In a cable stripper, thin guard plates stand beside thick steel housings. At three points an M6 screw ties the plate, 1 mm thick, to a tapped hole in the housing, across a gap of 2.5 mm. Tightening it would draw the plate in and bend it. We want a small piece that fills the gap there.

The housing's face is flat for at least 16 mm around each hole. One of the plates is only a tongue at this point, 22 mm wide with its end rounded about the screw, and the piece must not show beyond it. Two of the screws come out at every blade change, when nobody can see or reach behind the plate.

An M6 screw stressed to 500 N/mm² pulls with 20.1 x 500 = 10 kN. Dry shed, with dust. 1,500 a year.

A flat ring, 2.5 mm thick, fills the gap exactly, so the screw clamps plate, ring and housing solid and the thin plate stays flat.

The outside is 20 mm. This leaves 1 mm to the edge of the 22 mm tongue, and is well within the housing's flat face. The hole is 6.6 mm, the usual clearance for M6, so the screw finds its thread without forcing. The screws have button heads 10.5 mm across, which cover only 52 mm² round the hole. Even if the plate spread none of the load, 10 kN would press the ring there with about 190 N/mm². Mild steel S235 yields at 235 N/mm², so the ring holds.

A loose ring would drop behind the plate as soon as its screw came out. I therefore make it of S235, which welds well, and have it welded to the plate before both are powder coated together. It is laser cut from sheet of the right thickness, so no face needs machining; tumbling takes off the burrs.

The model, in OpenSCAD:

```openscad
// Plate boss.

$fn = 96;

stand_y = 250;
clearance_m6 = 6.6;
housing_y = 235;
housing_t = 25;
housing_out = housing_y + housing_t / 2;
boss_d = 20;
boss_t = stand_y - housing_out;  // between a back plate and its housing
outside = boss_d;
bore = clearance_m6;
length = boss_t;

linear_extrude(height = length)
    difference() {
        circle(d = outside);
        circle(d = bore);
    }
```
